The long walls of a cutting table's water tank end in a bare 6 mm edge, and crane-borne plates will land on it. Give that edge a rim.

Measure across from the wall's outer face and up from its top edge. Along each wall, the rims of the end walls leave 6,300 mm between them; the wall itself is welded from two equal lengths. Inside, slat frames are lifted straight out and pass 15 mm inward of the outer face. Outside, the gantry's leg passes with its screw heads 83 mm away. The end rims are 20 mm high, and the top should run level all round.

A plate weighs up to 92 kN, and one corner may come down on the rim with a quarter of that. Wet, with hot slag. 160 are needed each year.

This is a wear edge, so I use solid flat bar: S235, 50 x 20 mm, sawn to length, welded on and painted. A folded sheet lip would dent at the first plate.

The 20 mm height matches the end rims and spreads a corner's 23 kN. A point contact over the wall reaches about 40 mm of it: 23,000 / (40 x 6) = 96 MPa, well below yield. A hit on the outer lip can still bend the wall.

Across, the bar reaches 10 mm inward of the wall's outer face, so it covers the 6 mm edge and still clears the slat frames by 5 mm. The other 40 mm stand outward, 43 mm short of the passing screw heads.

Two bars of 3,150 mm fill each side. They are short enough to handle by hand, at about 25 kg.

The part in build123d (millimetres):

```python
"""Side rim. x = 0 is the bar's middle, 15 outward of the wall's outer face; z = 0 is the wall's top edge."""

from build123d import *

def pair(distance, middle=0):
    return (middle - distance / 2, middle + distance / 2)


TANK_LONG = 6320
RIM_WIDE, RIM_THICK, RIM_PROUD, SIDE_LENGTHS = 50, 20, 40, 2  # a wall is welded from two lengths
RIM_SIDE_LONG = (TANK_LONG + 2 * RIM_PROUD - 2 * RIM_WIDE) / SIDE_LENGTHS


def block(xs, ys, zs, mode=Mode.ADD):
    with Locations((sum(xs) / 2, sum(ys) / 2, sum(zs) / 2)):
        Box(abs(xs[1] - xs[0]), abs(ys[1] - ys[0]), abs(zs[1] - zs[0]), mode=mode)


with BuildPart() as part:
    block(pair(RIM_WIDE), pair(RIM_SIDE_LONG), (0, RIM_THICK))

result = part.part
```
